The turret turns on a robot's base and carries its upper arm; 300 a year. Datum: turning axis and base foot; x forward, z up, mm.

- Turning reducer, below: face z 208, pilot 296, twelve M12 on 324.
- Its upright motor, x −164: face z 393, spigot 114.3, four M12 on 200; pinion bearing 68 outside, z 306–331; seal 72.
- Bearing plate, from below: face z 300, diameter 220, hole 120, six M10 at radius 95.
- Shoulder axis along y, x 150, z 500. Reducer carrier 253 on y 12, sixteen M12 at radius 112; its 325 flange turns. Same motor on y −43.
- Stop pin 20, underneath, x 219.
- Two arm buffers, M8, y 48, radius 192 from the shoulder, 22.5° below level.
- Two cable clamps on deck: M6, 60 apart.
- Peaks: 8800 N m at shoulder, 4900 turning, 46 kN per buffer.
- Gears greased; dust outside.

One casting keeps the two axes and both motor faces in fixed relation, and 300 a year repays a pattern. Ductile iron takes the buffer blows better than grey iron.

Cores form the gear chamber, the pinion's well and the two pockets between the nose's ribs, which open only forward. The chamber's deck carries the bearing plate, and the well is bored for bearing, seal and motor in one line.

The shoulder is a disc across its axis, with the motor on one face and the reducer on the other. Carrier screws bear on 24 mm of iron. At 8800 N m each resists 8800 / (0.112 × 16) = 4.9 kN by friction. A rim shelters the turning flange with 2.5 mm of machined room round it.

A nose on three 14 mm ribs reaches forward under the shoulder's foot. Cheeks behind the buffer seats lead blows into the ring. The skirt reaches down only in front, where the stop pin needs depth. Most drafted faces slope 1.5°. So do the cheeks, which run up to 71 mm along the draw and without draft would tear the sand. The slope alone would tilt the buffer seats and sink them 48 × tan 1.5° = 1.3 mm at the buffers' middle, so they are cast with 5 mm of stock, of which at least 3 is left at the far edge, and milled square.

The part in CadQuery (millimetres):

```python
"""Turret."""

import math
import cadquery as cq

WAY = {"x": cq.Vector(1, 0, 0), "y": cq.Vector(0, 1, 0), "z": cq.Vector(0, 0, 1)}
ACROSS = {"x": "YZ", "y": "XZ", "z": "XY"}
NORMAL = {"x": 1, "y": -1, "z": 1}  # the way each of those planes faces along its axis
PITCH = {3: 0.5, 4: 0.7, 5: 0.8, 6: 1, 8: 1.25, 10: 1.5, 12: 1.75, 16: 2, 20: 2.5}  # ISO 261 coarse
CORE = {3: 2.5, 4: 3.3, 5: 4.2, 6: 5, 8: 6.8, 10: 8.5, 12: 10.2, 16: 14, 20: 17.5}  # tapping drills
CLEAR = {3: 3.4, 4: 4.5, 5: 5.5, 6: 6.6, 8: 9, 10: 11, 12: 13.5, 16: 17.5, 20: 22}  # ISO 273 medium
SINK = {3: 6.5, 4: 8.5, 5: 9.5, 6: 11, 8: 14.5, 10: 17.5, 12: 21, 16: 26, 20: 36}  # counterbores
draft = 1.5
lead_in = 0.5
tight = 0.02  # the pinion bearing's N7 seat lies this far under size


def polar(r, angle, at=(0, 0)):
    return (at[0] + r * math.cos(math.radians(angle)), at[1] + r * math.sin(math.radians(angle)))


def circle_of(d, count, first=0, at=(0, 0)):
    return [polar(d / 2, first + 360 * k / count, at) for k in range(count)]


shoulder_x = 150
shoulder_z = 500
main_motor = {"frame": 168, "spigot": 114.3, "circle": 200}  # AC servo motor 4.4 kW 400 V 28 N m
# hollow cycloidal reducer 1960 N m, 200C class
j1_reducer = {"body_d": 296, "flange": (60, 90), "case_holes": circle_of(324, 12, 15)}
# cycloidal reducer 4900 N m, 500N class
j2_reducer = {"carrier_d": 253, "body_d": 284, "flange_d": 325, "flange": (40, 64), "case_screw": 12,
              "carrier_holes": [polar(112, side + step) for side in (0, 90, 180, 270) for step in (-29, -10, 10, 29)]}
input_seal = (55, 72, 8)
module = 2
recess_gap, recess_stock = 2.5, 3  # machined room round a reducer's turning flange, and the stock on it
gauge_d, gauge_depth = 6, 6  # each axis has two reamed holes, one in each link, which a two-pin gauge enters when it stands at zero
gauge_angles = {"J1": -6, "J2": 135, "J3": 202.5, "J4": 157.5, "J5": 90, "J6": 30}
trunk_clamp = {"size": (20, 74, 40), "screws": [(0, -30), (0, 30)]}
j1_face = 118
skirt_z, deck_under, deck_seat, j1_motor_z = j1_face + j1_reducer["flange"][1], 300, 315, 393
j1_teeth = (140, 24)
j1_gear_z = 250
j1_motor_at = (-module * sum(j1_teeth) / 2, 0)
skirt_r, skirt_under, deck_crown = 240, 234, 321
turret_profile = [(0, skirt_z), (188, skirt_z), (188, skirt_under - 6, 4), (skirt_r, skirt_under, 3), (skirt_r - 1, 258, 6), (212, 272, 25), (190, 276, 5), (188, deck_seat, 8), (0, deck_crown)]
land_angles = (-27, 13)  # between them the skirt reaches down, for the stop pin and the gauge hole
nose_plan = [(60, -120), (110, -151), (262, -56, 10), (266, 0), (262, 76, 14), (110, 151), (60, 120)]
nose_z, nose_ribs, rib_t = (293, 318), (-45, 8, 61), 14
j2_face, j2_motor_y, j2_rim, j2_dish, ring_r = 12, -43, 72, -14, 171.5
j2_screw_seat = j2_dish + 2
shoulder = (shoulder_x, shoulder_z)
shoulder_profile = [(0, j2_dish), (134, j2_dish, 6), (141, -33, 3), (157, -33, 6), (ring_r, 0), (ring_r - 1.5, j2_rim), (0, j2_rim)]
shoulder_foot = [(72, 303), (258, 303), (300, 444), (150, 500), (40, 400), (72, 352, 30)]
shoulder_pocket = [(104, 326, 7), (240, 326, 8), (262, 394, 6), (176, 346, 150), (104, 348, 7)]
pocket_floor = -4
stop_r = 192
stop_y = 48
stop_angle = 22.5
stop_stock = 5  # on the buffer seats at the parting; the draft leaves 3 of it at the far edge
grease_angle, ring_pads, ring_pad_r = 20, (58, 86, gauge_angles["J2"]), ring_r + 4
stop_pin_at = (219, 0)
stop_pin_depth = 25
stop_pin_hole = 19.95
deck_ports, deck_top = [polar(130, angle) for angle in (-128, 96)], 317  # grease in and out
deck_clamp_places = ((162, 136, 318), (140, -98, 323))  # radius, angle and height: of the trunk, and of the leads of J1 and J2
deck_screws, deck_spot_face = [polar(95, angle) for angle in (-110, -90, -70, -50, 98, 118)], 21
bearing_plate_d = 220
deck_bore = 120
j1_pilot = 20
j1_needles, j1_needles_z, j1_well_d = (55, 68, 25), 306, 70  # NK 55/25 steadies the pinion above its teeth


def spot(axis, h, at=(0, 0)):
    a, b = at
    return {"x": (h, a, b), "y": (a, h, b), "z": (a, b, h)}[axis]


def aim(axis, h, way=1, at=(0, 0)):
    """A place whose z points one way or the other along y or z."""
    return cq.Location(cq.Plane(spot(axis, h, at), (1, 0, 0), WAY[axis] * way))


def outline(plane, corners):
    """Draws a closed outline from corners (a, b) or (a, b, radius)."""
    points, last = [cq.Vector(c[0], c[1]) for c in corners], None
    for k, corner in enumerate(corners):
        here = points[k]
        run = [here]
        if len(corner) == 3:
            back, on = (points[k - 1] - here).normalized(), (points[(k + 1) % len(points)] - here).normalized()
            half = back.getAngle(on) / 2
            reach, bulge = corner[2] / math.tan(half), corner[2] / math.sin(half) - corner[2]
            run = [here + back * reach, here + (back + on).normalized() * bulge, here + on * reach]
        if last is None:
            plane = plane.moveTo(run[0].x, run[0].y)
        elif (run[0] - last).Length > 1e-6:
            plane = plane.lineTo(run[0].x, run[0].y)
        if len(run) == 3:
            plane = plane.threePointArc((run[1].x, run[1].y), (run[2].x, run[2].y))
        last = run[-1]
    return plane.close()


def oblong(w, h, r=0, at=(0, 0)):
    return [(at[0] + a * w / 2, at[1] + b * h / 2, *([r] if r else [])) for a, b in ((-1, -1), (1, -1), (1, 1), (-1, 1))]


def octagon(w, corner, r=0, at=(0, 0)):
    a, b = w / 2, w / 2 - corner
    return [(at[0] + p, at[1] + q, *([r] if r else [])) for p, q in ((a, -b), (a, b), (b, a), (-b, a), (-a, b), (-a, -b), (-b, -a), (b, -a))]


def swung(corners, angle, at=(0, 0)):
    return [(*polar(math.hypot(c[0], c[1]), math.degrees(math.atan2(c[1], c[0])) + angle, at), *c[2:]) for c in corners]


def level(axis, h):
    return cq.Workplane(ACROSS[axis], origin=spot(axis, h))


def slab(sketch, axis, start, end, taper=0):
    """Extrudes a sketch along an axis; with taper it narrows from start to end."""
    return outline(level(axis, start), sketch).extrude(NORMAL[axis] * (end - start), taper=taper)


def drafted(sketch, axis, low, high, parting=0):
    """Extrudes a sketch both ways from a casting's parting."""
    return slab(sketch, axis, parting, low, taper=draft).union(slab(sketch, axis, parting, high, taper=draft))


def revolved(profile, axis="z", at=(0, 0)):
    """Revolves a profile of (radius, place along the axis), about y or z."""
    side = cq.Workplane("XZ" if axis == "z" else "XY", origin=spot(axis, 0, at))
    return outline(side, profile).revolve(360, (0, 0, 0), (0, 1, 0))


def bore(d, axis, start, end, points=((0, 0),)):
    return level(axis, start).pushPoints(points).circle(d / 2).extrude(NORMAL[axis] * (end - start))


def seat(d, axis, start, end, at=(0, 0)):
    """A bore with a lead-in at its mouth."""
    r, inner = d / 2, start + math.copysign(lead_in, end - start)
    return revolved([(0, start), (r + lead_in, start), (r, inner), (r, end), (0, end)], axis, at)


def placed(tool, places):
    return cq.Workplane().newObject([tool.val().moved(place) for place in places])


def blind_thread(size, depth):
    """A blind thread down from z = 0, drilled two pitches deeper."""
    r, floor = CORE[size] / 2, depth + 2 * PITCH[size]
    return revolved([(0, 0), (size / 2, 0), (size / 2, -depth), (r, -depth), (r, -floor), (0, -floor - r * math.tan(math.radians(20)))])


def pin_hole(d, depth):
    """A blind reamed hole down from z = 0, with the drill's point."""
    return revolved([(0, 1), (d / 2, 1), (d / 2, -depth), (0, -depth - 0.3 * d)])


def grease_way(size, thread, depth):
    """A drilled way, tapped at its mouth for a plug."""
    r, core = size / 2, CORE[size] / 2
    return revolved([(0, 4), (r, 4), (r, -thread), (core, -thread), (core, -depth), (0, -depth)])


def facing(axis, h, r, angle, centre=(0, 0)):
    """A place on a ring about an axis, its z pointing outward."""
    at = cq.Vector(*spot(axis, h, polar(r, angle, centre)))
    return cq.Location(cq.Plane(at, WAY[axis], at - cq.Vector(*spot(axis, h, centre))))


def motor_screws(motor, at=(0, 0)):
    return circle_of(motor["circle"], 4, 45, at)


def moved(points, at):
    return [(at[0] + p[0], at[1] + p[1]) for p in points]


def stop_place(side):
    """The seat of a shoulder stop pad: 1 in front, -1 behind."""
    x, z = polar(stop_r, 90 - side * (90 + stop_angle), shoulder)
    return cq.Location((x, stop_y, z), (0, side * stop_angle, 0))


def recess_steps(reducer, face):
    """Diameter and floor of the machined room round a reducer's flange and screw heads, and round its case."""
    return (
        (reducer["flange_d"] + 2 * recess_gap, face + reducer["flange"][0] - reducer["case_screw"] - 3),
        (reducer["body_d"] + 2 * recess_gap, face + 3),
    )


def reducer_recess(reducer, face, rim, motor_y):
    """That room as it is cast, and the way of the input gear."""
    (r, heads), (body, floor) = ((d / 2 - recess_stock, y + 2) for d, y in recess_steps(reducer, face))
    return [(0, motor_y - 1), (28, motor_y - 1), (26, 0), (27, floor), (body - 1, floor, 4), (body, heads, 3), (r - 0.8, heads, 3), (r, rim + 1), (0, rim + 1)]


turret_port = facing("y", 0, ring_r, grease_angle, shoulder)
deck_clamps = [cq.Location((0, 0, 0), (0, 0, 1), angle) * cq.Location((r, 0, z)) for r, angle, z in deck_clamp_places]
turret_gauges = [facing("z", skirt_z + 11, skirt_r + 2, gauge_angles["J1"]), facing("y", 0, ring_pad_r, gauge_angles["J2"], shoulder)]


def turret_body():
    body = revolved(turret_profile)
    low, high = nose_z
    nose = slab([(-170, low + 3), (0, low), (170, low + 3), (170, high - 3), (0, high), (-170, high - 3)], "x", 50, 280)
    body = body.union(nose.intersect(slab(nose_plan, "z", low - 5, high + 5)))
    for y in nose_ribs:
        rim = math.sqrt(skirt_r**2 - (abs(y) + rib_t) ** 2)
        body = body.union(slab([(160, 250), (rim - 3, 250), (nose_plan[2][0] - 4, low + 4), (160, low + 4)], "y", y - rib_t / 2, y + rib_t / 2))
    land = revolved([(0, skirt_z), (skirt_r + 2, skirt_z), (skirt_r + 2, skirt_under + 6, 3), (skirt_r - 6, skirt_under + 10), (0, skirt_under + 10)])
    body = body.union(land.intersect(slab([(0, 0), *(polar(2 * skirt_r, angle) for angle in land_angles)], "z", skirt_z, deck_under)))
    body = body.union(revolved(shoulder_profile, "y", shoulder))
    foot = drafted(shoulder_foot, "y", -31, j2_rim - 3)
    body = body.union(foot.cut(revolved([(0, -40), (150, -40), (144, j2_dish + 7), (0, j2_dish + 7)], "y", shoulder)))
    body = body.cut(slab(shoulder_pocket, "y", -34, pocket_floor, taper=3).faces(">Y").edges().fillet(4))
    body = body.union(slab(octagon(main_motor["frame"] + 2, 10, 6, shoulder), "y", j2_dish + 2, j2_motor_y, taper=draft))
    for side in (1, -1):
        cheek = [(150, stop_stock), (stop_r + 22, stop_stock), (stop_r + 22, -22, 10), (150, -52)]
        cheek = [(shoulder_x + side * x, shoulder_z + z, *r) for x, z, *r in swung(cheek, -stop_angle)]
        plan = [(shoulder_x + side * x, y) for x, y in ((100, 0), (152, 0), (210, 32), (210, j2_rim), (100, j2_rim))]
        body = body.union(slab(cheek, "y", 0, j2_rim - 1, taper=draft).intersect(slab(plan, "z", 300, 500)))
    for angle in ring_pads:
        body = body.union(drafted(swung([(150, -13), (ring_pad_r, -11, 3), (ring_pad_r, 11, 3), (150, 13)], angle, shoulder), "y", -20, 22))

    column_top = j1_motor_z - 10
    body = body.union(revolved([(0, 245), (64, 245), (70, column_top), (0, column_top)], at=j1_motor_at))

    def at_column_root(edge):
        return edge.geomType() != "LINE" and all(
            p.z < column_top - 1
            and abs(math.hypot(p.x - j1_motor_at[0], p.y - j1_motor_at[1]) - 64 - 6 * (p.z - 245) / (column_top - 245)) < 0.02
            for p in edge.positions([0, 0.5, 1])
        )

    body = body.edges().filter(at_column_root).fillet(6)
    body = body.union(drafted(oblong(main_motor["frame"] + 2, 30, 3, (j1_motor_at[0], j1_motor_z - 12)), "y", -main_motor["frame"] / 2, main_motor["frame"] / 2))
    body = body.cut(slab(oblong(200, 200, at=j1_motor_at), "z", j1_motor_z, j1_motor_z + 10))
    for r, angle, z in deck_clamp_places:
        body = body.union(slab(swung(oblong(trunk_clamp["size"][0] + 6, trunk_clamp["size"][1] + 4, 5, (r, 0)), angle), "z", deck_under + 10, z))
    return body.cut(revolved(reducer_recess(j2_reducer, j2_face, j2_rim, j2_motor_y), "y", shoulder))


def turret_rooms():
    """The J1 gear chamber and the pinion's well."""
    pilot_r = j1_reducer["body_d"] / 2
    chamber = revolved([(0, skirt_z - 8), (pilot_r - 3, skirt_z - 8), (pilot_r - 3, skirt_z + j1_pilot - 6), (pilot_r + 2, skirt_z + j1_pilot - 1), (pilot_r + 2, deck_under - 3, 6),
                        (deck_bore / 2 - 4, deck_under - 3), (deck_bore / 2 - 4, deck_crown + 1), (0, deck_crown + 1)])
    low, high = j1_needles_z - 4, j1_needles_z + j1_needles[2] + 2
    well = revolved([(0, j1_gear_z - 12), (32, j1_gear_z - 12, 5), (32, low - 4), (29, low), (29, high), (33, high + 5), (33, j1_motor_z + 5), (0, j1_motor_z + 5)], at=j1_motor_at)
    return chamber.union(well)


needles_top = j1_needles_z + j1_needles[2] + 2
j2_carrier_holes = moved(j2_reducer["carrier_holes"], shoulder)
turret = (
    turret_body()
    .cut(turret_rooms())
    .cut(seat(j1_reducer["body_d"], "z", skirt_z, skirt_z + j1_pilot))
    .cut(bore(bearing_plate_d + 6, "z", deck_under - 4, deck_under))
    .cut(bore(deck_bore, "z", deck_under, deck_crown + 2))
    .cut(placed(blind_thread(12, 23), [aim("z", skirt_z, -1, at) for at in j1_reducer["case_holes"]]))
    .cut(bore(CLEAR[10], "z", deck_seat, deck_under, deck_screws))
    .cut(bore(deck_spot_face, "z", deck_crown + 1, deck_seat, deck_screws))
    .cut(seat(main_motor["spigot"], "z", j1_motor_z, j1_motor_z - 6, j1_motor_at))
    .cut(seat(input_seal[1], "z", j1_motor_z - 6, j1_motor_z - 20, j1_motor_at))
    .cut(bore(j1_well_d, "z", j1_motor_z - 20, needles_top, [j1_motor_at]))
    .cut(bore(j1_needles[1] - tight, "z", needles_top, j1_needles_z, [j1_motor_at]))
    .cut(bore(j1_needles[0] + 7, "z", j1_needles_z, j1_needles_z - 7, [j1_motor_at]))
    .cut(bore(12, "z", j1_motor_z, j1_motor_z - 28, motor_screws(main_motor, j1_motor_at)))
)
for d, floor in recess_steps(j2_reducer, j2_face):
    turret = turret.cut(bore(d, "y", j2_rim + 1, floor, [shoulder]))
turret = (
    turret.cut(seat(j2_reducer["carrier_d"], "y", j2_face + 3, j2_face, shoulder))
    .cut(seat(main_motor["spigot"], "y", j2_motor_y, j2_motor_y + 6, shoulder))
    .cut(seat(input_seal[1], "y", j2_motor_y + 6, j2_motor_y + 20, shoulder))
    .cut(bore(62, "y", j2_motor_y + 20, j2_face, [shoulder]))
    .cut(bore(SINK[12], "y", j2_dish - 1, j2_screw_seat, j2_carrier_holes))
    .cut(bore(CLEAR[12], "y", j2_screw_seat, j2_face, j2_carrier_holes))
    .cut(placed(blind_thread(12, 24), [aim("y", j2_motor_y, -1, at) for at in motor_screws(main_motor, shoulder)]))
)
for side in (1, -1):  # the buffer seats are milled square, to just short of the ring
    milled = swung([(ring_r + 1.5, 0), (stop_r + 24, 0), (stop_r + 24, stop_stock + 1), (ring_r + 1.5, stop_stock + 1)], -stop_angle)
    turret = turret.cut(slab([(shoulder_x + side * x, shoulder_z + z) for x, z in milled], "y", -1, j2_rim))
turret = (
    turret.cut(placed(blind_thread(8, 14), [stop_place(1), stop_place(-1)]))
    .cut(placed(blind_thread(6, 12), [place * cq.Location((*at, 0)) for place in deck_clamps for at in trunk_clamp["screws"]]))
    .cut(placed(blind_thread(8, 12), [facing("y", 0, ring_pad_r, angle, shoulder) for angle in ring_pads[:2]]))  # for extra stops
    .cut(placed(pin_hole(stop_pin_hole, stop_pin_depth + 1), [aim("z", skirt_z, -1, stop_pin_at)]))
    .cut(placed(pin_hole(gauge_d, gauge_depth), turret_gauges))
    .cut(placed(grease_way(12, 17, ring_r - 30.5), [turret_port]))  # into the way of the J2 input gear
    .cut(bore(12, "z", deck_top + 2, deck_under - 4, deck_ports))
)

result = turret
```
